This panel closes the front of a picking robot's battery box and keeps the box's side walls square; 20 are needed a year. Measure from the box's centre plane, up from its underside and back from the front of its floor lip. The walls' inner faces are 374 mm apart, begin 4 mm back, and have 4.5 mm holes 15 mm back at heights of 43 and 173 mm. The lip is 80 mm wide and 24 mm high with an M4 nut on the centre plane at 15 mm; the floor is 2 mm thick and meets the walls in a 2 mm inside radius, and a plate covers the box at 213 mm. Two terminal carriers hang on the panel 123 mm either side of centre, each by M4 screws at 123 and 189 mm, and a 90 x 58 mm label needs a flat place. Wheels throw damp dirt at it.

The panel has to fill an opening between two walls and be screwed on from outside, so I bend it from one 2 mm steel sheet, laser-cut and painted.

Two flanges turn back inside the walls. They are 26 mm deep overall and 373.4 mm apart outside, which leaves 0.3 mm a side for bending error. They start 6 mm above the underside and so clear the inside radius between floor and wall, which ends at 4 mm. The sheet itself runs down to the underside and rests against the lip. It is 212.5 mm high, 0.5 mm short of the cover plate.

An M4 thread in 2 mm of sheet would have fewer than three turns. The four wall screws and four carrier screws therefore get clinch nuts, pressed in from inside where nobody has to hold them. The lip brings its own nut, so that spot needs only a 4.5 mm hole. The middle stays flat for the label.

The part in build123d (millimetres):

```python
"""Front panel, where it sits in the robot: x = 0 is the box's centre plane, z = 227 its underside and y = -113 the front of its floor lip; +y runs back."""

import math
from typing import NamedTuple
from build123d import *

PITCH = {3: 0.5, 4: 0.7, 5: 0.8, 6: 1.0, 8: 1.25, 14: 2.0, 20: 1.5}
CLEARANCE = {3: 3.4, 4: 4.5, 5: 5.5, 6: 6.6, 8: 9.0}
CLINCH = {3: (4.2, 6.3, 1.5), 4: (5.4, 7.9, 2)}  # self-clinching nuts: hole, body, height
TRACK = 466
BEAM_WIDTH = 88
SHEET, SHEET_BEND, SHEET_GAP = 2, 2, 0.3
TUB_HALF = (TRACK - BEAM_WIDTH) / 2
TUB_Z = 227
TUB_TOP = 440
PANEL_Y = 115
PANEL_FLANGE = 26
PANEL_SCREWS = (270, 400)
CARRIER_X, CARRIER_Z, CARRIER = 123, 343, (32, 42, 80)


class Bore(NamedTuple):
    """A hole from "at" along "way". Tapped holes stand at the thread's diameter."""
    at: tuple
    way: tuple
    d: float
    depth: float
    tapped: bool = False
    blind: bool = False
    sink: float = 0
    reamed: bool = False
    fine: float = 0

    @property
    def pitch(self):
        return (self.fine or PITCH[self.d]) if self.tapped else 0

    @property
    def drilled(self):
        """Diameter and depth of the drill."""
        if not self.tapped:
            return self.d, self.depth
        return round(self.d - self.pitch + 0.01, 1), self.depth + 3 * self.pitch * self.blind


FRONT = (0, -1, 0)
BACK = (0, 1, 0)
RIGHT = (1, 0, 0)


def clear(at, way, size, depth):
    return Bore(at, way, CLEARANCE[size], depth)


def nutted(at, way, size, thick=SHEET):
    """For a clinch nut behind a sheet."""
    return Bore(at, way, CLINCH[size][0], thick + 0.5)


def broken(points):
    """An outline whose corners (a, b, chamfer) are broken."""
    out = []
    for k, (a, b, *size) in enumerate(points):
        for near in (points[k - 1], points[(k + 1) % len(points)]) if size else ():
            share = size[0] / math.dist((a, b), near[:2])
            out.append((a + (near[0] - a) * share, b + (near[1] - b) * share))
        if not size:
            out.append((a, b))
    return out


def outline(points, plane=Plane.XY):
    """A face through points that run anticlockwise or clockwise; it looks along the plane's normal."""
    points = broken(points)
    if sum(a[0] * b[1] - b[0] * a[1] for a, b in zip(points, points[1:] + points[:1])) < 0:
        points = points[::-1]
    return Face(Wire.make_polygon([plane.from_local_coords(p) for p in points]))


def half_section(points):
    """A turned piece's section (radius, z)."""
    return outline(points, Plane.XZ)


def drills(holes):
    """What the drills, taps and countersinks take out."""
    tools = []
    for hole in holes:
        core, depth = hole.drilled
        mouth = [(hole.sink / 2 + 0.5, -0.5), (hole.d / 2, (hole.sink - hole.d) / 2)] if hole.sink else [(hole.d / 2, -0.5 * (not hole.blind))]
        step = [(core / 2, hole.depth), (core / 2, depth)] if hole.tapped and hole.blind else []
        tip = depth + 0.3 * core * hole.blind
        section = half_section([(0, mouth[0][1]), *mouth, (hole.d / 2, hole.depth), *step, (0, tip)])
        tools.append(Solid.revolve(section, 360, Axis.Z).moved(Location(Plane(hole.at, z_dir=hole.way))))
    return tools


def drill(holes):
    add(drills(holes), mode=Mode.SUBTRACT)


def flange_section(plane, thick, radius, height, side):
    """Across a right-angled bend and its flange. The plane's origin is where the bend leaves the sheet's underside and x points outward;
    side 1 folds up and -1 down; height is measured over the sheet."""
    at = lambda a, b: plane.from_local_coords((a, thick / 2 + side * (b - thick / 2)))
    outer, slant = radius + thick, math.sqrt(0.5)
    return Face(Wire([Edge.make_three_point_arc(at(0, 0), at(outer * slant, outer * (1 - slant)), at(outer, outer)), Edge.make_line(at(outer, outer), at(outer, height)),
                      Edge.make_line(at(outer, height), at(radius, height)), Edge.make_line(at(radius, height), at(radius, outer)),
                      Edge.make_three_point_arc(at(radius, outer), at(radius * slant, outer - radius * slant), at(0, thick)), Edge.make_line(at(0, thick), at(0, 0))]))


def flange(start, end, height, thick, radius, side=1, sheet=Plane.XY):
    """Bends a flange on the sheet's edge from start to end, which runs anticlockwise round the sheet."""
    a, b = sheet.from_local_coords(start), sheet.from_local_coords(end)
    along = (b - a).normalized()
    across = Plane(a, x_dir=along.cross(sheet.z_dir), z_dir=-along)
    extrude(flange_section(across, thick, radius, height, side), (b - a).length, dir=along)


PANEL_HALF = TUB_HALF - SHEET - SHEET_GAP
PANEL_SCREW_Y = PANEL_Y - 17
LIP_SCREW_Z = TUB_Z + 15


def panel_holes():
    return [nutted((side * PANEL_HALF, -PANEL_SCREW_Y, z), (-side, 0, 0), 4) for side in (-1, 1) for z in PANEL_SCREWS]


def lip_hole():
    return clear((0, -PANEL_Y, LIP_SCREW_Z), BACK, 4, SHEET + 0.5)


def carrier_spots(x, y):
    return [(x, y, CARRIER_Z + z) for z in (7, CARRIER[2] - 7)]


def front_panel_holes():
    return panel_holes() + [lip_hole()] + [nutted(at, BACK, 4) for side in (-1, 1) for at in carrier_spots(side * CARRIER_X, -PANEL_Y)]


holes = front_panel_holes()
vents = 0

face, x, start, top = Plane(origin=(0, -PANEL_Y + SHEET, 0), x_dir=RIGHT, z_dir=FRONT), PANEL_HALF - SHEET - SHEET_BEND, TUB_Z + 6, TUB_TOP - 0.5
with BuildPart() as panel:
    extrude(outline([(-x, TUB_Z), (x, TUB_Z), (x, top), (-x, top)], face), SHEET)
    flange((x, start), (x, top), PANEL_FLANGE, SHEET, SHEET_BEND, -1, face)
    flange((-x, top), (-x, start), PANEL_FLANGE, SHEET, SHEET_BEND, -1, face)
    if vents:
        with BuildSketch(face):
            with Locations((0, 320)):
                with GridLocations(14, 0, vents, 1):
                    SlotOverall(70, 5, rotation=90)
        extrude(amount=SHEET, mode=Mode.SUBTRACT)
    drill(holes)

result = panel.part
```
